Needed: the top plate of a concrete-filled steel base, 20 a year. It carries a vibration table's granite slab and guide bearings, and is also the floor of the moat that catches their oil.

Take the centre of its top face as datum.
- Below: a 130 mm high wall, 1,026 x 1,038 mm outside with 22 mm corners, and two 25 mm ribs along x at y = ±207. Concrete is poured from underneath with the base inverted.
- Above, welded on: six 80 mm round bosses at x = ±405, y = 0 and ±380, and two 240 x 120 mm pedestals at x = 0, y = ±207.
- Round the edge: the moat's flange, 1,002 x 1,014 mm, on a gasket. Its 28 M8 screws pass 9 mm holes and reach 13.4 mm into the deck. They stand seven a side at 152.4 mm, on the lines x = ±488 and y = ±494.

The seats carry 21 kN of weight together. One pedestal also takes 7.4 kN sideways, 128 mm up. No oil may reach the concrete.

Oil lies on this plate and concrete sets under it, so nothing goes right through. The M8 threads are 17 mm deep in 20 mm drillings. In 30 mm plate that leaves 10 mm of solid steel below each one.

The deck is plasma-cut from S235, which welds to the wall, ribs, bosses and pedestals. Its outline and 22 mm corners follow the wall. The sideways load puts 7.4 x 0.128 = 0.95 kN m into a pedestal's foot; the rib under the pedestal's middle and the concrete on both sides of it back the plate there.

The top edge is rounded to 12 mm. This leaves a flat of 1,002 x 1,014 mm, just the size of the moat's flange, so the whole gasket is supported.

The 28 holes are drilled and tapped after welding. Weld shrinkage would otherwise move them, and the flange's 9 mm holes allow only 0.5 mm all round an M8 screw.

CAD program (CadQuery, mm):

```python
"""Deck."""

import cadquery as cq

MOAT_W = 948
MOAT_L = 960
MOAT_SCREW_OUT, MOAT_SCREW_PITCH, MOAT_SCREW_COUNT = 14, 152.4, 7
BASE_OUT = 39
SKIN_R = 12
SKIN_T, DECK_T, DECK_TAP = 10, 30, 17
DECK_EDGE_R = 12
COARSE = {4: 0.7, 5: 0.8, 6: 1, 8: 1.25, 10: 1.5, 12: 1.75, 20: 2.5, 24: 3}
M = {d: (d, pitch) for d, pitch in COARSE.items()}


def row(pitch, count=2):
    return [(k - (count - 1) / 2) * pitch for k in range(count)]


def round_moat(out, along):
    """Points on all four sides, at a distance outside the moat's wall."""
    return [(a, y) for y in row(MOAT_L + 2 * out) for a in along] + [(x, a) for x in row(MOAT_W + 2 * out) for a in along]


MOAT_SCREWS = round_moat(MOAT_SCREW_OUT, row(MOAT_SCREW_PITCH, MOAT_SCREW_COUNT))


def tap_drill(size, depth):
    """Diameter and depth of the drilled hole under a thread."""
    d, pitch = size
    return round(d - pitch + 0.01, 1), round(depth + 2.5 * pitch)


core, core_depth = tap_drill(M[8], DECK_TAP)

deck = (
    cq.Workplane("XY")
    .rect(MOAT_W + 2 * BASE_OUT, MOAT_L + 2 * BASE_OUT)
    .extrude(-DECK_T)
    .edges("|Z")
    .fillet(SKIN_R + SKIN_T)
    .faces(">Z")
    .edges()
    .fillet(DECK_EDGE_R)
    .faces(">Z")
    .workplane(origin=(0, 0, 0))
    .pushPoints(MOAT_SCREWS)
    .cboreHole(core, M[8][0], DECK_TAP, core_depth)
)

result = deck
```
